- A pallet robot's lift rail has a fixed channel and a cap over it that rises 60 mm. This part closes the channel's end, and fills the space under the raised cap as far as it can, to keep film, straps and hands out.
- Datum: the channel's end face, its middle plane, and the deck it stands on.
- Channel: side walls 4.8 mm thick, outer faces 71 mm from the middle, 82 mm high.
- Cap, inside: 76 mm from the middle up to 44 mm ahead of the end face, then narrowing evenly to 45 at 110 mm ahead.
- Lowered, the cap's screw heads come down to 76 mm. Raised, its lower edge stands at 63 mm.
- To be fitted, the cap is set down 24 mm off lengthwise and then slid home, so at one end its inside first stands 24 mm nearer. Its roof slopes down to the tip: lowered, its underside is at 71 mm where it is 98 mm ahead.
- Loads: only knocks.
- Dusty hall, some dripping water.
- 2,400 a year.

Two heights bound the part. It must reach above 63 mm to leave no way straight in when the cap is up, and stay below 76 when it is down. I make it 68, which overlaps the raised cap by 5 mm and clears the screw heads by 8.

In plan it runs 74 mm ahead of the channel. A square box that long would foul the narrowing cap, so the sides run straight for 22 mm and then lean in to a flat front 80 mm wide.

It can't be much longer: as the cap is slid home, the roof from 98 mm ahead starts over this front and clears it by only 3 mm. So about 36 mm ahead of the front stays open from below when the cap is up. Fingers fit in there and can be caught as the cap comes down, so the cap's tip needs a hand-crush warning.

It carries no load, so 1.52 mm S235 will do. One laser-cut strip with four bends makes it, with no seam at the front. Its outside is 139 mm wide, so both ends butt against the channel's 4.8 mm walls, where they are welded. The powder coat goes on with the whole rail.

CAD program (build123d, mm):

```python
"""Base nose."""

from build123d import *

THIN = 1.52
SHEET = 3.04
PLATE = 4.76
BEND_R = {THIN: 2, SHEET: 3.2, PLATE: 5}
NOSE_L = 90
STROKE = 60
BASE_W = 142
Z = Vector(0, 0, 1)


def outline(points, plane=Plane.XY, inset=0):
    """A polygon; a third number rounds that corner."""
    with BuildSketch() as sketch:
        with BuildLine():
            Polyline(*(p[:2] for p in points), close=True)
        make_face()
        for p in points:
            if len(p) > 2:
                fillet(sketch.vertices().sort_by_distance((*p[:2], 0))[0], p[2])
        if inset:
            offset(amount=-inset, kind=Kind.INTERSECTION)
    face = sketch.face()
    return plane * (face if face.normal_at().Z > 0 else -face)


def prism(points, length, plane=Plane.XY, mode=Mode.ADD):
    extrude(outline(points, plane), length, dir=plane.z_dir, mode=mode)


def folded(path, t, plane, length):
    """Bent sheet: path is one face of its section, and the metal lies to the left of it."""
    points = [Vector(p) for p in path]
    ways = [(b - a).normalized() for a, b in zip(points, points[1:])]
    near, far = [], []
    for p, a, b in zip(points, ways[:1] + ways, ways + ways[-1:]):
        q, turn = p + Z.cross(a + b) * (t / (1 + a.dot(b))), a.cross(b).Z
        inner, outer = ((BEND_R[t],), (BEND_R[t] + t,)) if abs(turn) > 1e-6 else ((), ())
        near.append((p.X, p.Y, *(outer if turn > 0 else inner)))
        far.append((q.X, q.Y, *(inner if turn > 0 else outer)))
    prism(near + far[::-1], length, plane)


half = BASE_W / 2 - 1.5
with BuildPart() as part:
    folded([(half, 0), (half, 22), (40, NOSE_L - 16), (-40, NOSE_L - 16), (-half, 22), (-half, 0)], THIN, Plane.XY, STROKE + 8)

result = part.part
```
